Three 200 V leads leave a motor's potted winding and pass through the rear bracket into the encoder's room. This part guides them and closes the hole round them. Heights are from the resin, on which it stands.

- Leads: three, 1.8 mm over the insulation, upright, 120° apart on a radius of 3.4 mm.
- Bracket: an 11 mm hole through a web from 9.4 to 12.4 mm, flared to 12 mm over its lowest 0.7 mm. The bracket is lowered over this part by hand, after the leads are in place.
- Above the web is another 11 mm opening; stay below 14 mm.
- It must stop warm air passing from the motor to the optics.
- Temperature up to 115 °C for the motor's life.

Yearly need: 30,000.

The seal has to give way as the bracket slides on and still press after years at 115 °C. That calls for a heat-proof rubber, so the bush is moulded in FKM.

Its body is 10.4 mm across and passes the 11 mm hole freely. Only a bead, 11.4 mm across and 2 mm long, touches it, squeezed by 0.2 mm a side. The bead lies from 9.6 to 11.6 mm, so about 1.5 mm of it grips above the flare. A short seal keeps the push low, and above it the nose tapers to 10 mm to find the hole.

The bush is 13 mm long, so it stands on the resin and can't be pushed down with the bracket. Three 1.8 mm holes fit the leads closely and keep them upright. The mould parts at the bead, the widest place, so both halves draw off easily.

The model, in OpenSCAD:

```openscad
// Lead bush. Stands on the resin and holds the three phase leads upright; the bracket's hole slides over its bead, which keeps the motor's air in.

$fn = 96;
eps = 0.01;

BUSH_ANGLE = 118;
BUSH_HOLE_D = 11;  // the bracket's hole
BUSH_GRIP = 0.4;  // the bead's squeeze in it, on the diameter
BUSH_D = 10.4;
BUSH_L = 13;
BUSH_BEAD_L = 2;
BUSH_NOSE_L = 1.4;
LEAD_D = 1.8;
LEAD_PAD_SPREAD = 3.4;

function polar(r, degrees) = [r * cos(degrees), r * sin(degrees)];

BUSH_LEADS = [for (k = [1, 2, 3]) polar(LEAD_PAD_SPREAD, BUSH_ANGLE - 120 * k)];  // U, V, W

r = BUSH_D / 2;
bead = (BUSH_HOLE_D + BUSH_GRIP) / 2;
nose = BUSH_L - BUSH_NOSE_L;

module bush() {
    difference() {
        rotate_extrude()
            polygon([
                [0, 0],
                [r - 0.1, 0],
                [r, nose - BUSH_BEAD_L - 0.5],
                [bead, nose - BUSH_BEAD_L],
                [bead, nose],
                [r - 0.2, BUSH_L],
                [0, BUSH_L]
            ]);
        for (p = BUSH_LEADS)
            translate([p[0], p[1], -eps])
                cylinder(d = LEAD_D, h = BUSH_L + 2 * eps);
    }
}

bush();
```
